Where a robot's cables come up through the elbow, they must be held so that their twist stops short of the plugs above. Please draw the holder.

From the elbow axis, with z = 0 on the arm's cast top: two M5 threads at x 1, y 40 and 58, driven from above. The 23 mm bundle rises at x -3, y 0. Its clip, 12 high and centred at z 45, has its flat side at x 10 and one M5 hole at y 20.5.

A motor's flat side stands at x 18.5. In front, another motor's foot can slide to x -7 beside the two screws. Allow 30 N on the bundle in any direction. It is dry under the cover. The run is 400 a year.

The screws stand well to one side of the bundle, because the cables fill the middle. So an upright rises beside them and a flag reaches across to the clip. All of it comes from one 2 mm DC01 blank with a single bend, laser cut and zinc plated.

The upright is 32 wide, enough for both M5 screws in its foot. The foot ends at x -6, 1 mm short of the sliding motor foot at its worst. The flag is 24 high, twice the clip, and runs on to y -6 so that it backs the clip behind the bundle.

A 30 N pull along x, 44 mm above the foot, bends the upright at 1,320 / 21.3 = 62 MPa. Because it acts 49 mm off the upright's middle, it also twists it, at about 35 MPa of shear. Mild steel takes both. The outer face stops at x 12, leaving room for the clip screw's head before the motor.

The model, in FreeCAD:

```python
"""Elbow bracket. It holds the harness over the elbow, so that the twist ends short of the plugs.
Drawn in the robot's coordinates: the elbow axis is at x -240, y 0, and the arm's cast top at z 530."""

import math
import FreeCAD as App
import Part
from FreeCAD import Vector

FRAME_TOP = 530
CLEAR = {3: 3.4, 4: 4.5, 5: 5.5, 6: 6.6, 8: 9, 10: 11}
ELBOW_POSTS = [(-239, 40), (-239, 58)]
SHEET_T = 2
BEND_R = 2
CLIP_BAND = 1.5
CLIP_EAR = 9
ELBOW_BUNDLE_D = 23
ELBOW_CLIP = (-243, 0, 575)
ELBOW_BRACKET_Y, ELBOW_BRACKET_TOE, ELBOW_BRACKET_FLAG = (-6, 33, 65), -246, 24


def post(place, diameter, z0, z1):
    """A round boss or bore from z0 up to z1."""
    return Part.makeCylinder(diameter / 2, z1 - z0, Vector(*place, z0))


def block(x0, x1, y0, y1, z0, z1):
    return Part.makeBox(x1 - x0, y1 - y0, z1 - z0, Vector(x0, y0, z0))


def folded(toe, foot, web, top, start, end):
    """A strip of sheet folded from a foot up into a web, from start to end along y.
    foot and web are the sheet's middle."""
    half = SHEET_T / 2
    outer_r = BEND_R + SHEET_T
    bend_x, bend_z = web + half - outer_r, foot - half + outer_r

    def bend(radius):
        d = radius * math.sqrt(0.5)
        return (Vector(bend_x, start, bend_z - radius),
                Vector(bend_x + d, start, bend_z - d),
                Vector(bend_x + radius, start, bend_z))

    outer, inner = bend(outer_r), bend(BEND_R)
    toe_low, toe_high = Vector(toe, start, foot - half), Vector(toe, start, foot + half)
    top_outer, top_inner = Vector(web + half, start, top), Vector(web - half, start, top)
    profile = Part.Wire([
        Part.LineSegment(toe_low, outer[0]).toShape(),
        Part.Arc(*outer).toShape(),
        Part.LineSegment(outer[2], top_outer).toShape(),
        Part.LineSegment(top_outer, top_inner).toShape(),
        Part.LineSegment(top_inner, inner[2]).toShape(),
        Part.Arc(*reversed(inner)).toShape(),
        Part.LineSegment(inner[0], toe_high).toShape(),
        Part.LineSegment(toe_high, toe_low).toShape(),
    ])
    return Part.Face(profile).extrude(Vector(0, end - start, 0))


ELBOW_WEB_X, ELBOW_CLIP_SCREW = ELBOW_CLIP[0] + ELBOW_BUNDLE_D / 2 + CLIP_BAND, (ELBOW_CLIP[1] + ELBOW_BUNDLE_D / 2 + CLIP_EAR, ELBOW_CLIP[2])
ELBOW_FLAG_Z = [ELBOW_CLIP[2] + side * ELBOW_BRACKET_FLAG / 2 for side in (-1, 1)]

(tip, near, far), web, foot = ELBOW_BRACKET_Y, ELBOW_WEB_X + SHEET_T / 2, FRAME_TOP + SHEET_T / 2
bracket = folded(ELBOW_BRACKET_TOE, foot, web, ELBOW_FLAG_Z[1], near, far)
bracket = bracket.fuse(block(ELBOW_WEB_X, ELBOW_WEB_X + SHEET_T, tip, far, *ELBOW_FLAG_Z)).removeSplitter()
screw = Part.makeCylinder(CLEAR[5] / 2, 4, Vector(web - 2, *ELBOW_CLIP_SCREW), Vector(1, 0, 0))
bracket = bracket.cut([post(p, CLEAR[5], foot - 2, foot + 2) for p in ELBOW_POSTS] + [screw])

result = bracket
Part.show(result)
```
